We need a lid for the outer side of the tracker's yoke, over tilt motor or encoder and a circuit board; one part must fit both sides. x runs out from the head's middle, z up from its underside. The upright's rim curves from x 79 (z 104) through 76.5 (280) and 69 (380) to 55 (475); its half depth is 60, 57, 43 and 15.5 mm. Foam 3 mm thick, squeezed to 2, lies between. Seven M3 posts end at x 82: y ±38 at z 117, y ±38 and 0 at z 232, y ±24 at z 361. Another ends at x 63, y 0, z 440, with a 3.9 mm hole reached from between the uprights. Wires from the tilt axis, z 312, reach x 94 at z 292. The carrying case is 250 mm wide. IP54, knocks in carrying, 1,000 a year.

A shell this curved, at 1,000 a year, suits injection moulding; PC-ABS takes the knocks. The wall is 2.5 mm. Front and back lean in at 6° and floor and roof at 1°, so it leaves the mould straight outward. It is symmetrical front to back, and so fits either side.

The edge follows the rim 2 mm away, which squeezes the foam by a third. Seven screws sit in deep wells whose floors rest on the posts and set that gap. Their holes are 3.6 mm, which gives 0.3 mm each way for scatter in shrinkage over the 244 mm between lowest and highest.

At z 440 the shell is less than 81 mm from the middle, too low for a well on a post at 82. There a boss with an M3 insert takes a screw from inside.

Five ribs, 1.2 mm thick, stiffen the back. None lies near the tilt axis, where the wires need the room. A shallow flute runs up the outside.

CAD program (build123d, mm):

```python
"""Side cover."""

import functools
import math
from build123d import *

GASKET_GAP = 2
WALL, DRAFT, ROOT_FILLET, SEAT_FILLET = 2.5, 1, 0.8, 0.3  # mouldings; seat: round a screw's head
CAST_DRAFT = 1.5
HEAD_H = 477
YOKE_Z = 104
GAP = 41
FACE_SLOPE = math.tan(math.radians(6))
HEAD_ROWS = [  # height, half width, half depth, seam, corner radius
    (YOKE_Z, 110.5, 64, 79, 15),
    (165, 110.5, 64, 78.5, 15),
    (225, 110, 63, 78, 15),
    (280, 107.5, 61, 76.5, 15),
    (330, 103, 56, 73.5, 14),
    (380, 94.5, 46, 69, 12),
    (430, 80.5, 32, 62, 9),
    (475, 63.5, 17, 55, 5),
]
SEAM = [(HEAD_ROWS[0][3], YOKE_Z - 25), *[(x, z) for z, _, _, x, _ in HEAD_ROWS], (HEAD_ROWS[-1][3] - 5, HEAD_H + 26)]
COVER_SCREWS = [(-38, 117), (38, 117), (-38, 232), (0, 232), (38, 232), (-24, 361), (24, 361)]
COVER_POST_X, COVER_WELL_D, FLUTE, FLUTE_Z = 82, 6.2, (100, 14, 1.1), 174
TIP_SCREW, TIP_POST_X, TIP_INSERT = (0, 440), 63, (4, 3, 4)  # holds a cover's tip from inside; insert: outside, thread, length
COVER_HOLE = 3.6
TIP_CORE = (3.4, 12, 1.2)  # that boss is cored down to the wall: diameter, depth, corner
COVER_RIB, COVER_RIB_ZS = (1.2, 7.5), (117, 174, 232, 361, 400)  # thickness and height
DOWN = (Align.CENTER, Align.CENTER, Align.MAX)


def at_x(x, way=1):
    """A face that looks along x; its y is the piece's z."""
    return Plane((x, 0, 0), (0, way, 0), (way, 0, 0))


def outline(points, plane=Plane.XZ):
    """A closed sketch through (u, v) or (u, v, corner radius)."""
    with BuildSketch(plane) as sketch:
        with BuildLine():
            Polyline([p[:2] for p in points], close=True)
        make_face()
        for u, v, radius in (p for p in points if len(p) == 3):
            fillet(sketch.vertices().sort_by_distance((u, v, 0))[0], radius)
    return sketch.sketch


def slot(plane, length, width, at=(0, 0), turn=0):
    with BuildSketch(plane) as sketch:
        with Locations(at):
            SlotOverall(length, width, rotation=turn)
    return sketch.sketch


def on(face, points):
    """Places on a plane, or in a frame."""
    frame = face.location if isinstance(face, Plane) else face
    return [frame * Pos(*p) for p in points]


def drill(face, points, d, depth):
    with Locations(*on(face, points)):
        Cylinder(d / 2, depth, align=DOWN, mode=Mode.SUBTRACT)


def posts(face, points, d, height, draft=DRAFT, mode=Mode.ADD):
    """Drafted bosses that are d across at the face and widen behind it."""
    with Locations(*on(face, points)):
        Cone(d / 2 + height * math.tan(math.radians(draft)), d / 2, height, align=DOWN, mode=mode)


def wells(floor, points, d, depth, corner, draft=DRAFT):
    """Cored holes that are d across at their rounded floor and widen behind it."""
    profile = outline([(0, 0), (d / 2, 0, corner), (d / 2 + lean(depth, draft), -depth), (0, -depth)])
    for place in on(floor, points):
        revolve(place * profile, place.z_axis, mode=Mode.SUBTRACT)


def blend(part, radius=ROOT_FILLET):
    """Rounds the edges where the last feature meets the rest."""
    fillet(part.edges(Select.NEW), radius)


def lean(height, angle=CAST_DRAFT):
    return height * math.tan(math.radians(angle))


def drafted(sketch, face, height, angle=CAST_DRAFT):
    """A sketch drawn on XY, raised from a face with its sides leaning in."""
    with BuildPart() as form:
        extrude(sketch, height, dir=(0, 0, 1))
        draft(form.faces().filter_by(Plane.XY, reverse=True), Plane.XY, angle)
    return face * form.part


def face_y(depth, x):
    """Half depth of the head at x: front and back lean in toward the covers."""
    return depth - (x - GAP) * FACE_SLOPE


def beyond_seam(shift=0.0):
    """All that lies outside the curved seam between an upright and its cover."""
    seam = [(x + shift, z) for x, z in SEAM]
    with BuildPart() as room:
        with BuildSketch(Plane.XZ):
            with BuildLine():
                Spline(seam)
                Polyline(seam[-1], (seam[-1][0], HEAD_H + 50), (150, HEAD_H + 50), (150, YOKE_Z - 50), (seam[0][0], YOKE_Z - 50), seam[0])
            make_face()
        extrude(amount=100, both=True)
    return room.part


@functools.cache
def cover_body(inset=0.0):
    """The cover's outer form, or that form less a wall."""
    sections = []
    for k, (z, width, depth, _, corner) in enumerate(HEAD_ROWS):
        end = (k == 0) - (k == len(HEAD_ROWS) - 1)  # floor and roof have draft
        crest, shoulder = width - inset, width - inset - depth / 16
        inner, outer = face_y(depth, GAP) - inset, face_y(depth, shoulder) - inset
        with BuildSketch(Pos(HEAD_ROWS[k][3], 0, z + end * inset) * Rot(0, -end * DRAFT, 0) * Pos(-HEAD_ROWS[k][3], 0, 0)) as section:
            with BuildLine():
                Polyline((shoulder, outer), (GAP, inner), (GAP, -inner), (shoulder, -outer))
                ThreePointArc((shoulder, -outer), (crest, 0), (shoulder, outer))
            make_face()
            fillet(section.vertices().group_by(Axis.X)[-1], corner - inset)
        sections.append(section.sketch)
    with BuildPart() as form:
        loft(sections)
        fillet(form.faces().sort_by(Axis.Z)[0].edges().sort_by(Axis.X)[1:], 8 - inset)
    return form.part


def cover_rib(z):
    """Across the cover's back."""
    crest = cover_body(WALL).find_intersection_points(Axis((GAP + 1, 0, z), (1, 0, 0)))[-1][0].X
    thickness, edge = COVER_RIB[0], crest - COVER_RIB[1]
    with BuildPart() as rib:
        extrude(outline([(x, z + side * (thickness / 2 + lean(x - edge, DRAFT))) for x, side in ((edge, -1), (crest + 1, -1), (crest + 1, 1), (edge, 1))]), 70, both=True)
    return rib.part


flute, tip = at_x(HEAD_ROWS[0][1] - FLUTE[2]).location * Pos(0, FLUTE_Z) * Rot(0, 0, 90), at_x(TIP_POST_X, -1)
with BuildPart() as room:
    add(cover_body(WALL))
    posts(at_x(COVER_POST_X, -1), COVER_SCREWS, COVER_WELL_D + 3.4, 30, mode=Mode.SUBTRACT)
    blend(room, 1)
    posts(tip, [TIP_SCREW], 2 * TIP_INSERT[0], 20, mode=Mode.SUBTRACT)
    blend(room)
    for z in COVER_RIB_ZS:
        add(cover_rib(z), mode=Mode.SUBTRACT)
        blend(room)
    add(drafted(slot(Plane.XY, FLUTE[0] + 1, FLUTE[1] + 1), flute * Pos(0, 0, -WALL), 2, -55), mode=Mode.SUBTRACT)
with BuildPart() as recess:
    extrude(slot(flute, *FLUTE[:2]), 3)
    fillet(recess.edges().group_by(Axis.X)[0], ROOT_FILLET)
with BuildPart() as cover:
    add(cover_body())
    add(beyond_seam(GASKET_GAP), mode=Mode.INTERSECT)
    add(room.part, mode=Mode.SUBTRACT)
    wells(at_x(COVER_POST_X + WALL, -1), COVER_SCREWS, COVER_WELL_D, 30, SEAT_FILLET)
    drill(at_x(COVER_POST_X + WALL), COVER_SCREWS, COVER_HOLE, WALL)
    drill(tip, [TIP_SCREW], TIP_INSERT[0], TIP_INSERT[2])
    wells(at_x(TIP_POST_X + TIP_CORE[1]), [TIP_SCREW], *TIP_CORE)
    add(recess.part, mode=Mode.SUBTRACT)

result = cover.part
```
